On top of a laboratory instrument's lift carriage, this part joins two uprights to the hinge blocks of a tilting head and closes a sliding sleeve, 262 × 142 mm inside. Measured from the sleeve's centre, with y to the rear, each upright and block meet it at x ±125 with M5 screws at y 18 and 39 and 4 × 20 mm dowels at y 28.5 and 62; the sleeve hangs from M4 screws at x ±55, y ±63.5, and a cable clip needs M4 at x −14, y 23. Two levelling bolts press on it at x −95 and 31, y −49, with 87 N together, while a gas spring (22 mm fork) swings through near x −45, y −11, a 7 mm harness passes at x 48, y −9, and a 3 mm latch moves at x 31 between y −35 and −16; 200 are needed a year.

The dowels set the head's position on the lift, so all holes should come from one set-up. That makes this a milled plate, in 6061-T6 to keep the lifted weight low. At 260 × 139 mm it fits inside the sleeve with 1 mm at each side and 1.5 mm at front and rear.

It is 10 mm thick. A 20 mm dowel pressed through it then stands out 5 mm on both faces, into upright and hinge block. Strength isn't the limit: if the 31 mm strip ahead of the openings carried the 87 N alone, halfway between the uprights, it would see 87 × 250 / 4 / (31 × 10² / 6) = 10.5 MPa.

Three openings pass the moving things: 42 × 50 mm for the gas spring, 42 × 20 mm for the harness, and a 12 mm wide slot for the latch that runs into the harness opening. The metal under both levelling bolts stays whole.

The model, in CadQuery:

```python
"""Carriage top. The sleeve's centre is at x = 0, y = 195, and the underside is z = 0."""

import cadquery as cq


def grid(xs, ys):
    return [(x, y) for x in xs for y in ys]


SIDES = (-1, 1)
CLEAR = {2: 2.4, 3: 3.4, 4: 4.5, 5: 5.5, 6: 6.6, 8: 9}  # ISO 273 clearance holes
PIN_GRIP = 0.03
DOWEL_D = 4
DOWEL_TIGHT = DOWEL_D - PIN_GRIP
COLUMN_Y = 195
SLEEVE_D = 144
SHELF_W = 244
SHELF_TONGUE = 56
UPRIGHT_T = 10
UPRIGHT_LEDGE = 2
UPRIGHT_X = SHELF_W / 2 - UPRIGHT_LEDGE + UPRIGHT_T / 2
CARRIAGE_W = 260
CARRIAGE_D = 139
CARRIAGE_T = 10
BLOCK_SCREW_YS = (213, 234)
BLOCK_SCREWS = grid((-UPRIGHT_X, UPRIGHT_X), BLOCK_SCREW_YS)
BLOCK_DOWEL_YS = (223.5, 257)
BLOCK_DOWELS = grid((-UPRIGHT_X, UPRIGHT_X), BLOCK_DOWEL_YS)
SLEEVE_SCREW_XS, SLEEVE_SCREW_IN = (-55, 55), 8.5
SLEEVE_SCREWS = grid(SLEEVE_SCREW_XS, [COLUMN_Y + s * (SLEEVE_D / 2 - SLEEVE_SCREW_IN) for s in SIDES])
CLIP_REACH = 12
HARNESS_SLOT = (38, 186, 42, 20)  # middle and size, in the carriage top
TOP_CLIP = (-2 - CLIP_REACH, 218)
LATCH_T = 3
LATCH_WASHER = 1.6
LATCH_X = SHELF_TONGUE / 2 + LATCH_WASHER
LATCH_MID = LATCH_X + LATCH_T / 2
LATCH_WAY = (157, 190, 12)  # from y, to y and width: it runs into the harness slot
STRUT_X = -45
STRUT_SLOT = (STRUT_X, 184, 42, 50)  # middle and size, in the carriage top


def rounded_plate(x, y, width, depth, radius):
    """A plate as thick as the carriage top, with rounded corners and its middle at x, y."""
    return (
        cq.Workplane("XY")
        .box(width, depth, CARRIAGE_T, centered=(True, True, False))
        .edges("|Z")
        .fillet(radius)
        .translate((x, y, 0))
    )


t, (y0, y1, way) = CARRIAGE_T, LATCH_WAY
top = rounded_plate(0, COLUMN_Y, CARRIAGE_W, CARRIAGE_D, 3)
for slot in (STRUT_SLOT, HARNESS_SLOT):
    top = top.cut(rounded_plate(*slot, 8))
top = top.cut(
    cq.Workplane("XY")
    .center(LATCH_MID, (y0 + y1) / 2)
    .slot2D(y1 - y0, way, 90)
    .extrude(t)
)
top = (
    top.faces(">Z")
    .workplane(origin=(0, 0, t))
    .pushPoints(BLOCK_SCREWS)
    .hole(CLEAR[5])
    .pushPoints(BLOCK_DOWELS)
    .hole(DOWEL_TIGHT)
    .pushPoints(SLEEVE_SCREWS + [TOP_CLIP])
    .hole(4)
)

result = top
```
